We need 400 seals a year for a drone that flies in rain (IP54). Each one closes the hull round a carbon arm tube.

Measure from the tube's axis. The tube is 25 mm in diameter. The hull's end wall is 1.4 mm thick and square to the tube. Its opening has a round top of 14.55 mm radius and straight sides 29.1 mm apart, and it is open at the bottom, 14.5 mm below the axis. There a flat foam gasket lies across. The upper hull is lowered over the arm after the seal is on the tube.

The tube trembles at about 60 Hz in flight, and the seal must not creep along it. It sits outdoors on a van roof for years.

EPDM rubber suits years of sun and rain, and a flat shape can be laser cut from sheet without a mould.

The outline follows the opening: a half circle 29 mm across above the axis, and a rectangular lower half that ends 14.5 mm below it. The flat foot bears on the foam gasket and also keeps the seal from turning.

The bore is 24.2 mm, so the 25 mm tube stretches it and it grips. That stretch pushes the rim out to about 29.7 mm, which presses it into the 29.1 mm opening. 

The sheet is 3 mm thick against a 1.4 mm wall, so the rim still covers the wall if the seal sits a little to one side.

The part in CadQuery (millimetres):

```python
"""Arm grommet."""

import cadquery as cq

TUBE_D = 25
CLAMP_H = 14.5
GROMMET_W, GROMMET_T = 29, 3

result = (
    cq.Workplane("XY")
    .circle(GROMMET_W / 2)
    .extrude(GROMMET_T)
    .union(
        cq.Workplane("XY")
        .box(GROMMET_W, CLAMP_H, GROMMET_T, centered=(True, False, False))
        .translate((0, -CLAMP_H, 0))
    )
    .cut(cq.Workplane("XY").circle((TUBE_D - 0.8) / 2).extrude(GROMMET_T))
)
```
